Hall staff reach the air controls of an exhibit's pedestal through an opening in its round end. Design the leaf that closes it.

Datum: axis of the round end, heights above the stage, angles from the end's middle.
- Surrounding wall: outside radius 300 mm, 1.2 mm thick, painted.
- Opening: 52° to each side, from 80 to 487.5 mm high.
- Two weld-on hinge barrels, 25 mm long, start at 150 and 420 mm; their axis is at a radius of 306 mm, on one edge.
- A push latch acts on a strike 16 mm wide, welded inside at 45° toward the free edge and 90.5 mm high. It needs 1.5 mm of inward travel.
- Flush with the wall when shut; shoes and bags knock it.
- Hands grip the free edge to open it.
- Ten a year.

The leaf has to vanish into the wall, so it is the same thing as the wall: 1.2 mm cold-rolled steel, laser cut and rolled to a 300 mm outside radius. The curve stiffens it against bending, so it needs no frame or folded rim, and hinges and strike weld straight onto it.

The curve does not help against twist, though, and the latch holds the free edge only at the bottom. Against twist the sheet has just 541 × 1.2³ / 3 = 312 mm⁴, so 1 N on the top free corner, 476 mm from the hinges and 395 mm above the latch, pushes it in by about 3.6 mm. At 2.6 mm it has crossed the gap and sunk 1.6 mm, more than the wall's thickness: with no stop behind that edge, a shoe or bag can drive the leaf behind the wall. So I ask the wall's designer for two stop lugs, 20 mm wide and 3 mm thick, welded inside the wall on 1.2 mm packing, at the free edge, 280 and 470 mm above the stage. They reach 10 mm behind the leaf and stand 1.2 mm clear of its inside face, which stays plain there. The edge travels at 52° to the square on that face, so they let it in by 1.2 / cos 52° = 1.9 mm: enough for the latch's 1.5 mm, and short of 2.6 mm. Staff then press low, at the latch.

I leave 2 mm all round for paint, rolling scatter and the latch's 1.5 mm of travel. That makes the leaf 403.5 mm high and about 541 mm along the arc. The side edges are cut on the radius, so the gap looks even from outside.

It weighs about 2 kg, which the two barrels, 270 mm apart, carry easily. Staff hook their fingers behind the free edge, so all cut edges are broken 0.3 mm on both faces. The sheet is too large to tumble, so that is done by hand before painting. Square corners would be points that can cut a hand or a shin when the leaf stands open, so the two on the free edge have a 3 mm radius, made in the laser cut.

The part in CadQuery (millimetres):

```python
"""Door."""

import math
import cadquery as cq


def polar(r, angle, about=(0, 0)):
    return about[0] + r * math.cos(math.radians(angle)), about[1] + r * math.sin(math.radians(angle))


SEAT_R = 300
SEAT_Z = 512
PLINTH_H = 58
TOP_T = 2.5
SKIN_T = 1.2
EDGE_BREAK = 0.3  # on the cut edges that a hand or a tube meets
DOOR_CORNER = 3  # radius of the free edge's two corners, which hands and shins meet
FRAME_Z = SEAT_Z - TOP_T
DOOR_ANGLE, DOOR_Z, DOOR_GAP = 52, (PLINTH_H + 22, FRAME_Z - 22), 2  # angle to each side of the near end's middle

low, high = DOOR_Z[0] + DOOR_GAP, DOOR_Z[1] - DOOR_GAP
angle = DOOR_ANGLE - math.degrees(DOOR_GAP / SEAT_R)
inner_r = SEAT_R - SKIN_T

door = (
    cq.Workplane("XY", origin=(0, 0, low))
    .moveTo(*polar(SEAT_R, -90 - angle))
    .threePointArc((0, -SEAT_R), polar(SEAT_R, -90 + angle))
    .lineTo(*polar(inner_r, -90 + angle))
    .threePointArc((0, -inner_r), polar(inner_r, -90 - angle))
    .close()
    .extrude(high - low)
)

# the free edge lies toward +x
door = door.edges().filter(lambda e: e.Length() < 2 * SKIN_T and e.Center().x > 0).fillet(DOOR_CORNER)

# both sides of each cut face: every edge but those across the sheet
result = door.edges().filter(lambda e: e.Length() > 2 * SKIN_T).chamfer(EDGE_BREAK)
```
